A contact-cleaning arm may be added later to each washing station of a wafer scrubber, and this part is the seat that waits for it; no arm has been chosen, so its load and hole pattern are open. From the spindle's axis and the deck's top face, a stand offers a ledge at z 79 mm and above it an upright face at y -256 mm, which spans x -62 to 120 mm and ends at z 155 mm, with four M6 threads at x -48 and 72 mm and z 96 and 142 mm; the wafer lies at z 365 mm, and the hood's frame bounds the room at x -180 mm and, beyond y -266 mm, at z 330 mm. While a wafer is washed, a cup stands raised round it, and the guard on the cup's rim reaches z 411 mm on this side. At one of the two stations a door lock's 6.3 mm cable runs up the plate's outer face and is tied to it at x -170 mm, z 161 mm. The place is splashed now and then and swept by clean-room air, and 80 pieces a year are required.

With no arm chosen, the seat should be large, flat and stiff. It is a plate of 297 x 233 mm that stands on the ledge and rises to z 312 mm, 53 mm below the wafer. To pass over the raised cup's guard, an arm must still rise 411 - 312 = 99 mm above the plate, inside y -266 mm, where the frame leaves the way up free. It keeps 5 mm from the frame at the side and 18 mm above.

The plate is 12 mm of 6061, milled. It stands 157 mm clear above the stand. Counting only the 182 mm width that the stand backs, a 50 N push at the top edge bends it by 50 × 157³/(3 × 69,000 × 26,200) = 0.04 mm. An arm takes the push higher: 99 mm above that edge, even a rigid one gives by 50 × (157³/3 + 157² × 99 + 157 × 99²)/(69,000 × 26,200) = 0.15 mm.

Four M6 screws hold it to the stand. The thickness lets their 6 mm heads sink into 7 mm counterbores with 5 mm left beneath, so no head stands out of the outer face. Spare holes of 4 and 5 mm are spread over the face, and six more of 4 mm are in the top edge. The 5 mm hole at x -165 mm, z 161 mm is not spare at the station where it takes the cable's tie.

The model, in build123d:

```python
"""Side plate. The seat of the optional brush arm.

x and y run from the spindle's axis, and z from the floor: the deck's top face lies at z 940.
"""

from collections import namedtuple
from build123d import *

X, Y, Z = Vector(1, 0, 0), Vector(0, 1, 0), Vector(0, 0, 1)
ADD, CUT = Mode.ADD, Mode.SUBTRACT
HERE = [Location()]
SIDE_PLATE_Y = -268
CAP = "ISO4762"
BUTTON = "ISO7380"
GRUB = "ISO4026"
CLEARANCE = {3: 3.4, 4: 4.5, 5: 5.5, 6: 6.6, 8: 9}
HEADS = {  # across, high, key
    CAP: {3: (5.5, 3, 2.5), 4: (7, 4, 3), 5: (8.5, 5, 4), 6: (10, 6, 5), 8: (13, 8, 6)},
    BUTTON: {3: (5.7, 1.65, 2), 4: (7.6, 2.2, 2.5), 5: (9.5, 2.75, 3)},
    GRUB: {3: (3, 0, 1.5), 4: (4, 0, 2)},
}
Screws = namedtuple("Screws", "kind d length grip sink places")


def grid(xs, ys, zs):
    return [(x, y, z) for x in xs for y in ys for z in zs]


def each(outer, *inner):
    """The inner places, repeated in each outer one."""
    return [a * b for a in outer for b in inner]


def screws(kind, d, length, grip, way, points, on=HERE, sink=0):
    """Screws whose heads bear at the points and whose shanks point along way, clear for grip and then in thread."""
    return Screws(kind, d, length, grip, sink, each(on, *(Location(Plane(p, z_dir=-way)) for p in points)))


def rods(d, starts, way, length, mode=ADD):
    with Locations(*(Location(Plane(p, z_dir=way)) for p in starts)):
        Cylinder(d / 2, length, align=(Align.CENTER, Align.CENTER, Align.MIN), mode=mode)


def holes(d, starts, way, depth):
    rods(d, starts, way, depth, CUT)


def outline(plane, corners):
    """A sketch through corners (u, v), or (u, v, radius) where it is rounded."""
    with BuildSketch(plane) as shape:
        turn = sum(a[0] * b[1] - a[1] * b[0] for a, b in zip(corners, [*corners[1:], corners[0]]))
        Polygon(*(c[:2] for c in (corners if turn > 0 else corners[::-1])), align=None)
        for radius in sorted({c[2] for c in corners if len(c) > 2 and c[2]}):
            fillet([shape.vertices().sort_by_distance((c[0], c[1], 0))[0] for c in corners if c[2:] == (radius,)], radius)
    return shape.sketch


def prism(axis, start, end, corners, mode=ADD):
    """An outline extruded along an axis. Its corners are (y, z) along X, (x, z) along Y and (x, y) along Z."""
    plane = Plane.YZ.offset(start) if axis == X else Plane.XZ.offset(-start) if axis == Y else Plane.XY.offset(start)
    extrude(outline(plane, corners), amount=end - start, dir=axis, mode=mode)


def oblong(u0, u1, v0, v1, radius):
    return [(u0, v0, radius), (u1, v0, radius), (u1, v1, radius), (u0, v1, radius)]


def bore_for(group, on, d, top, depth):
    places = [seat.inverse() * place * Pos(0, 0, top) for seat in on for place in group.places]
    distinct = {tuple(round(v, 2) + 0 for v in (*p.position, *p.z_axis.direction)): p for p in places}
    with Locations(*distinct.values()):
        Cylinder(d / 2, depth, align=(Align.CENTER, Align.CENTER, Align.MAX), mode=CUT)


def clear(*groups, on=HERE):
    """Clearance holes and counterbores for these screws, in a piece that stands at the places on."""
    for group in groups:
        bore_for(group, on, CLEARANCE[group.d], 0, group.grip)
        if group.sink:
            bore_for(group, on, HEADS[group.kind][group.d][0] + 1, group.sink, group.sink)


SIDE_PLATE_SCREWS = screws(CAP, 6, 16, 5, Y, grid((-48, 72), [SIDE_PLATE_Y + 7], (1036, 1082)), sink=7)

spare = [(-76, 1238), (-52, 1238), (-34, 1222), (-12, 1222), (62, 1222), (90, 1222), (62, 1242), (82, 1242), (-100, 1143), (80, 1143), (-165, 1058), (-135, 1058)]
with BuildPart() as plate:
    prism(Y, SIDE_PLATE_Y, SIDE_PLATE_Y + 12, oblong(-175, 122, 1019, 1252, 2))
    holes(4, [(x, SIDE_PLATE_Y, z) for x, z in spare], Y, 12)
    holes(5, grid(range(-165, 70, 38), [SIDE_PLATE_Y], [1101]), Y, 12)
    holes(4, grid(range(-150, 110, 50), [SIDE_PLATE_Y + 6], [1252]), -Z, 8)
    clear(SIDE_PLATE_SCREWS)

result = plate.part
```
